- A spinning eye for a robot toy's face, to be seen well by a baby. Two per toy, side by side, axes 64 mm apart; 600,000 a year.
- Datum: the plane where the eye's hub ends, z toward the viewer.
- Turned by a 3 mm knurled steel shaft that stands 9 mm out of that plane.
- Behind one of the two eyes a thin gear, 66.5 across and 1.5 thick, must turn with it. The gear's bore is 7.1 with flats 5.5 apart, and its front face lies at z = 1.75. The same eye must serve on both sides.
- A clear window covers the eyes: its inside is 15 mm above the datum at the eye's axis and 11.7 at the eye's outer edge.
- A small spring starts it with about 8 N mm, so it should be light. No child can touch it.

A weak spring has to start this disc, so it is a hollow dome with 2 mm walls, not a solid button. At 51 mm across, two eyes on 64 mm centres leave 13 mm between them. The crown is 12.5 high and the edge, rounded by 3.5, lies lower, to follow the window's fall toward the side.

I mould it in ABS, open at the back, with the core forming hollow and hub together. The rim starts 5.5 above the datum, well clear of the thin gear.

The hub is 7 mm across. Its first 1.75 mm has flats 5.4 apart that drive the gear, and the full round above them is the shoulder on which it seats. On the other eye the flats do no harm, so one tool makes both. The bore is 2.96 for a press on the shaft and 9 deep, and the shaft's knurl carries the torque.

CAD program (FreeCAD, mm):

```python
"""Eye."""

import math
import FreeCAD as App
import Part
from FreeCAD import Vector

WALL = 2
CORE_DRAFT = 0.6
PLAY = 0.25
FIT = 0.1
ABS_PRESS = 0.04
LEAD_IN = 0.3
EYE_D = 51
EYE_RIM, EYE_EDGE, EYE_CROWN, EYE_R = 5.5, 9.7, 12.5, 3.5  # heights over the hub's end; edge radius
EYE_HUB_D, EYE_FLATS, EYE_BORE = 7, 5.4, 9
DISPLAY_T = 1.5
SHAFT_D = 3


def flatted(d, flats, z):
    r, y = d / 2, flats / 2
    x = math.sqrt(r**2 - y**2)
    a, b, c, e = Vector(x, -y, z), Vector(x, y, z), Vector(-x, y, z), Vector(-x, -y, z)
    return Part.Wire([
        Part.Arc(a, Vector(r, 0, z), b).toShape(),
        Part.LineSegment(b, c).toShape(),
        Part.Arc(c, Vector(-r, 0, z), e).toShape(),
        Part.LineSegment(e, a).toShape(),
    ])


def make_eye():
    def dome(inset):
        r, edge, crown = EYE_D / 2 - inset, EYE_EDGE - 0.9 * inset, EYE_CROWN - inset
        fillet = EYE_R - inset
        top, rim = Vector(0, 0, crown), Vector(r, 0, EYE_RIM)

        # the crown's arc is level at the axis and ends at (r - 0.1, edge)
        rise = crown - edge
        radius = ((r - 0.1)**2 + rise**2) / (2 * rise)
        center = Vector(0, 0, crown - radius)

        # the edge's fillet touches the side and the crown
        side = (Vector(r - 0.1, 0, edge) - rim).normalize()
        inward = Vector(-side.z, 0, side.x)
        start = rim + inward * fillet - center
        along = start.dot(side)
        t = -along + math.sqrt(along**2 - start.dot(start) + (radius - fillet)**2)
        low = rim + side * t
        fillet_center = low + inward * fillet
        out = (fillet_center - center).normalize()
        high = center + out * radius
        fillet_mid = fillet_center + (out - inward).normalize() * fillet
        crown_mid = center + (out + Vector(0, 0, 1)).normalize() * radius

        sides = Part.makePolygon([top, Vector(0, 0, EYE_RIM), rim, low])
        section = Part.Wire(sides.Edges + [
            Part.Arc(low, fillet_mid, high).toShape(),
            Part.Arc(high, crown_mid, top).toShape(),
        ])
        return Part.Face(section).revolve(Vector(0, 0, 0), Vector(0, 0, 1), 360)

    draft = math.tan(math.radians(CORE_DRAFT))
    eye = dome(0).cut(dome(WALL))

    hub_z = DISPLAY_T + PLAY
    hub_h = EYE_CROWN - WALL / 2 - hub_z
    hub_r = (EYE_HUB_D + FIT) / 2
    hub = Part.makeCone(hub_r, hub_r + hub_h * draft, hub_h, Vector(0, 0, hub_z))
    eye = eye.fuse(hub).removeSplitter()

    grow = 2 * hub_z * draft
    end = Part.makeLoft([
        flatted(EYE_HUB_D, EYE_FLATS, 0),
        flatted(EYE_HUB_D + grow, EYE_FLATS + grow, hub_z),
    ], True, True)
    eye = eye.fuse(end).removeSplitter()

    bore_r = (SHAFT_D - ABS_PRESS) / 2
    eye = eye.cut(Part.makeCylinder(bore_r, EYE_BORE))

    tip_r = SHAFT_D / 2 - LEAD_IN
    tip_h = EYE_CROWN - WALL - EYE_BORE
    eye = eye.cut(Part.makeCone(tip_r, tip_r - tip_h * math.tan(math.radians(2)), tip_h, Vector(0, 0, EYE_BORE)))

    eye = eye.cut(Part.makeCone(bore_r + LEAD_IN, bore_r, LEAD_IN))
    return eye.removeSplitter()


result = make_eye()
Part.show(result)
```
